- Rolls between the two rings of a wheel bearing and carries the vehicle's weight from one to the other.
- Datum: the common apex of both raceways. Their half-angles are 9.9° (inner) and 13.1° (outer).
- The large end slides on a thrust face on the inner ring. This face is square to a ray at 10.4°, 150.8 mm from the apex, and runs from 53.2 to 56.4 mm diameter.
- Toward the apex, a retaining rib stands at 138.7 mm.
- The cage pocket reaches from 138.75 to 151.05 mm.
- Worst load: 12.1 kN across the raceways, with 0.68 kN pushing the roller against the thrust face.
- Runs in grease, -40 to 120 °C.
- 3.8 million a year, all alike.

At 3.8 million a year the roller is cold-headed from 100Cr6 wire, then hardened through. Only the side and the large end are ground.

The raceways differ by 3.2°, so the roller's half-angle is 1.6°. It is 11.8 mm long, from 139 to 150.8 mm, which leaves 0.25 mm to each end of the pocket. The diameter runs from 7.8 to 8.4 mm.

Between R0.8 corners, 10.2 mm of side carries 12.1 kN, about 1.2 kN per millimetre. Straight sides would peak at the ends, so the last 2 mm before each corner fall away by 0.015 mm.

The large end is a sphere of R140, a little under its distance from the apex. It meets the thrust face near the middle, where a flat end would touch at an edge. The 3 mm recess lies well inside that contact.

CAD program (CadQuery, mm):

```python
"""Roller. Tapered roller, standing on its spherical large end."""

from math import radians, sqrt, tan
import cadquery as cq

ROLLER_ANGLE = 1.6  # half-angle
ROLLER_LENGTH = 11.8
ROLLER_CORNER = 0.8
CROWN, CROWN_LENGTH = 0.015, 2  # the side falls away in an arc toward each corner, which takes the load off its ends
SMALL_END = 139  # from the apex
LARGE_END = SMALL_END + ROLLER_LENGTH
END_SPHERE = 140  # radius of the large end
RECESS_D, RECESS_DEPTH = 3, 0.4  # in the large end


def roller_radius(distance):
    return distance * tan(radians(ROLLER_ANGLE))


def roller_side(z):
    """(r, z) on the roller's crowned side, at a height over its large end."""
    into_crown = max(ROLLER_CORNER + CROWN_LENGTH - min(z, ROLLER_LENGTH - z), 0)
    return roller_radius(LARGE_END - z) - CROWN * (into_crown / CROWN_LENGTH) ** 2, z


def arc_circle(start, inward, end):
    """Centre and radius of the arc from start to end, with its unit normal at start."""
    chord = end - start
    radius = chord.dot(chord) / (2 * chord.dot(inward))
    return start + inward * radius, radius


def on_circle(centre, radius, *points):
    """The point of a circle toward a point, or toward the middle of two."""
    toward = sum(points, cq.Vector(0, 0, 0)) * (1 / len(points))
    return centre + (toward - centre).normalized() * radius


large_edge = cq.Vector(*roller_side(END_SPHERE - sqrt(END_SPHERE**2 - roller_radius(LARGE_END) ** 2)))
small_edge, crowned = cq.Vector(*roller_side(ROLLER_LENGTH)), ROLLER_CORNER + CROWN_LENGTH
recess_r = (RECESS_D**2 / 4 + RECESS_DEPTH**2) / (2 * RECESS_DEPTH)

# the straight middle of the side, and the arcs that run from it and from the axis to the edges
low, high = cq.Vector(*roller_side(crowned)), cq.Vector(*roller_side(ROLLER_LENGTH - crowned))
slope = (high - low).normalized()
inward = cq.Vector(-slope.y, slope.x)
bottom = cq.Vector(0, 0)
end_centre, end_r = arc_circle(bottom, cq.Vector(0, 1), large_edge)
low_centre, low_r = arc_circle(low, inward, large_edge)
high_centre, high_r = arc_circle(high, inward, small_edge)

# large corner: its centre lies ROLLER_CORNER inside both the end and the side
across = low_centre - end_centre
gap, along = across.Length, across.normalized()
reach = ((end_r - ROLLER_CORNER) ** 2 - (low_r - ROLLER_CORNER) ** 2 + gap**2) / (2 * gap)
rise = sqrt((end_r - ROLLER_CORNER) ** 2 - reach**2)
large_corner = end_centre + along * reach + cq.Vector(-along.y, along.x) * rise
large_start = on_circle(end_centre, end_r, large_corner)
large_stop = on_circle(low_centre, low_r, large_corner)

# small corner: the same, inside the side and the flat end
corner_z = ROLLER_LENGTH - ROLLER_CORNER
corner_x = high_centre.x + sqrt((high_r - ROLLER_CORNER) ** 2 - (corner_z - high_centre.y) ** 2)
small_corner = cq.Vector(corner_x, corner_z)
small_start = on_circle(high_centre, high_r, small_corner)
small_stop = cq.Vector(corner_x, ROLLER_LENGTH)

recess = cq.Workplane("XY", origin=(0, 0, RECESS_DEPTH - recess_r)).sphere(recess_r)

result = (
    cq.Workplane("XZ")
    .moveTo(0, 0)
    .threePointArc(on_circle(end_centre, end_r, bottom, large_start), large_start)
    .threePointArc(on_circle(large_corner, ROLLER_CORNER, large_start, large_stop), large_stop)
    .threePointArc(on_circle(low_centre, low_r, large_stop, low), low)
    .lineTo(high.x, high.y)
    .threePointArc(on_circle(high_centre, high_r, high, small_start), small_start)
    .threePointArc(on_circle(small_corner, ROLLER_CORNER, small_start, small_stop), small_stop)
    .lineTo(0, ROLLER_LENGTH)
    .close()
    .revolve(360, (0, 0, 0), (0, 1, 0))
    .cut(recess)
)
```
